- Plain bearing for a finger hinge, one in each of the two cheeks that straddle the fixed link. 150 a year.
- Pin: hardened steel, 2 mm m6, held in the fixed link. The cheek swings 90 degrees on it, slowly, with grease.
- Datum: the cheek's inner face. The cheek has a 3.2 mm bore, 1 mm long, then a 4.5 mm counterbore open to the outside.
- The fixed link ends 0.65 mm inward of that face. The bush is to locate it sideways with 0.05 mm play at each side. On one side, that end is the floor of a recess 3.5 mm across.
- Load on each bush: 60 N while moving; 150 N at rest, when the finger is pushed back against its stop.
- The outer end should lie within 0.5 mm of the counterbore's floor.
- It must not work its way inward.

With 150 N on a 2 mm pin, length decides the pressure. The cheek offers only 1 mm, so I let the bush stand 0.6 mm beyond its inner face and add a 0.4 mm flange outside. The bore is then 2 mm long, 1.85 mm of it straight. Pressure is 60 / 3.7 = 16 MPa in motion and about 40 MPa at rest, which greased phosphor bronze takes.

The inner nose also sets the hinge's side play, 0.65 - 0.6 = 0.05 mm. The 4.2 mm flange rests on the counterbore's floor and stops the bush from moving inward.

The outside is 3.18 mm, a bonding fit in the 3.2 mm bore, because a press fit would strain so thin a cheek and close the bore. That bore is reamed to 2.03 mm. Everything is turned in one chucking, so bore and outside are concentric.

The model, in CadQuery:

```python
"""Hinge bush. Bonded into the cheek up to its flange. Greased bronze: 16 MPa under 60 N in motion, 40 MPa under 150 N at rest.

z = 0 is the counterbore's floor and z points outward, so the cheek's inner face lies at z = -1.
"""

import cadquery as cq

BOND = 0.02
AXLE_D, AXLE_PLAY = 2, 0.03  # ISO 8734 dowel, pushed in by hand and bonded in the fixed link; the bushes run on it
BUSH_D, BUSH_FLANGE, BUSH_SEAT, BUSH_NOSE, FINE_EDGE = 3.2, (4.2, 0.4), 1, 0.6, 0.15  # its length in the cheek and beyond it

BUSH_BOTTOM, BUSH_R = -BUSH_SEAT - BUSH_NOSE, (BUSH_D - BOND) / 2
BUSH_PROFILE = [(BUSH_R - FINE_EDGE, BUSH_BOTTOM), (BUSH_R, BUSH_BOTTOM + 2 * FINE_EDGE), (BUSH_R, 0), (BUSH_FLANGE[0] / 2, 0), (BUSH_FLANGE[0] / 2, BUSH_FLANGE[1])]

bush = (
    cq.Workplane("XZ")
    .polyline([(0, BUSH_BOTTOM), *BUSH_PROFILE, (0, BUSH_FLANGE[1])])
    .close()
    .revolve(360, (0, 0, 0), (0, 1, 0))
    .faces("<Z")
    .workplane()
    .cskHole(AXLE_D + AXLE_PLAY, AXLE_D + AXLE_PLAY + 2 * FINE_EDGE, 90)
)

result = bush
```
